Two of these hold the nest block of a hand crimping tool in its folded steel arm, so we need 100,000 a year. Each passes through a 1.5 mm front plate, a 1.5 mm arm wall, the 12.2 mm zinc block and the rear wall, again 1.5 mm: 16.7 mm in all, with 4.0 mm holes throughout.

The joint must have no play, because any shift of the block changes the crimp height. In a jam the rivet nearer the hinge takes up to 1,900 N across its axis, nearly all of it at the rear wall. At the rear, a ledge of the block leaves 4.5 mm of radius round the axis. The joint is never taken apart. The tool is stored in a damp van.

Play is the enemy here, so the shank must end up filling its holes. The rivet is cold-headed from soft C10C steel, slightly thinner than 4 mm so that it goes in, and upset on fitting until the shank is a full 4 mm through all four layers. 1,900 N at one wall then gives 1,900 / 12.6 = 151 MPa in shear.

The shank is solid where it is sheared. Only the tail is hollow, with a 2.4 mm bore whose cone ends 0.6 mm inside the rear wall, so it rolls outward under a modest force instead of being hammered over zinc. That force is too small to swell the shank, so a stepped punch comes first: its nose bears on the bottom of the bore and its shoulder on the end of the tail, and about 5 kN (12.2 mm² at up to 400 MPa) upsets the shank before the tail is rolled. The rolled rim is 5.8 mm across and 0.9 mm high, well inside the 4.5 mm radius. The head is 5.9 mm across and 1.3 mm high. Blackening protects it as long as it is oiled.

CAD program (OpenSCAD, mm):

```openscad
// Nest rivet.

$fn = 96;

PLAY = 0.1;  // between the tool's other arm and this one, on each side
SHEET = 1.5;
PUNCH_HALF = 6;  // half the width over the walls of the other arm, which closes inside this one
BLOCK_HALF = PUNCH_HALF + PLAY;  // the block fills the nest arm, so that its rivets clamp solid
NEST_HALF = BLOCK_HALF + SHEET;
RIVET_D = 4;  // their shanks

head = [5.9, 1.3];
d = RIVET_D;  // upset to fill its holes
grip = 2 * NEST_HALF + SHEET;

r = d / 2;
bore = 0.6 * r;
rim = 1.45 * r;
high = 0.45 * r;

head_fillet = 0.35 * head[1];
rim_fillet = 0.6 * high;
bore_fillet = 0.4 * high;

// Points of a clockwise quarter circle that starts at the angle from.
function quarter(centre, radius, from, steps = $fn / 4) =
    [for (i = [0 : steps])
        let (a = from - 90 * i / steps)
        centre + radius * [cos(a), sin(a)]];

// Half section (r, z), the head on z = 0.
corners = concat(
    [[0, head[1]]],
    quarter([head[0] / 2 - head_fillet, head[1] - head_fillet], head_fillet, 90),
    [
        [head[0] / 2, 0],
        [r, 0],
        [r, -grip],
        [rim, -grip]
    ],
    quarter([rim - rim_fillet, -grip - high + rim_fillet], rim_fillet, 0),
    quarter([bore + bore_fillet, -grip - high + bore_fillet], bore_fillet, -90),
    [
        [bore, -grip],
        [0, -grip + 0.5 * bore]
    ]
);

module pin() {
    rotate_extrude()
        polygon(corners);
}

pin();
```
